A conveyor leg is interrupted for a handwheel, and this part joins its two halves round the wheel: upright tubes, 40 mm outside and 36 mm inside, on one axis with their ends 70 mm apart. Between them turns a 175 mm wheel, 50 mm high, under 3 mm of thrust flange and washer that push up with as much as 750 N; the flange's 35.6 mm bush reaches up into the top tube, a 28 mm screw runs through on the axis, and the operator grips the rim from outboard. On the front legs an 8 mm cable hook lies across the top, 87 mm inboard of the axis; everything is hosed daily at 80 °C, and 120 are needed a year.

A C of 50 x 8 mm stainless 304 flat bar goes round the wheel in one piece and leaves the operator's side open. The arms are 54 mm apart inside, which takes the 53 mm of wheel, washer and flange. The back's inner face lies 99 mm from the axis, 11.5 mm clear of the rim.

The 750 N passes from the thrust flange through the upper arm straight into the tube above it, so it doesn't bend the back.

Both eyes are bored to 36 mm in line after bending, because bends alone would not hold the line that bush and screw need. Rounded to a 25 mm radius, each eye leaves a 5 mm ledge round the 40 mm tube for a fillet weld. The bends have a 12 mm inside radius, so the flat top begins 87 mm from the axis, just where the hook lies.

The model, in CadQuery:

```python
"""Yoke. Joins the two tubes of a leg round the handwheel; it opens outboard."""

import cadquery as cq

FLAT = 8
LEG_D = 40
LEG_WALL = 2
LEG_BORE = LEG_D - 2 * LEG_WALL
YOKE_H = 70
YOKE_W = 50
YOKE_REACH = 107
YOKE_BEND = 12

gap = (
    cq.Workplane("XY", origin=(0, -YOKE_W, FLAT))
    .box(2 * YOKE_W, YOKE_W + YOKE_REACH - FLAT, YOKE_H - 2 * FLAT, centered=(True, False, False))
    .faces(">Y")
    .edges("|X")
    .fillet(YOKE_BEND)
)

result = (
    cq.Workplane("XY")
    .moveTo(-YOKE_W / 2, 0)
    .lineTo(-YOKE_W / 2, YOKE_REACH)
    .lineTo(YOKE_W / 2, YOKE_REACH)
    .lineTo(YOKE_W / 2, 0)
    .threePointArc((0, -YOKE_W / 2), (-YOKE_W / 2, 0))
    .close()
    .extrude(YOKE_H)
    .faces(">Y")
    .edges("|X")
    .fillet(YOKE_BEND + FLAT)
    .cut(gap)
    .faces("<Z")
    .workplane(origin=(0, 0, 0))
    .hole(LEG_BORE)
)
```
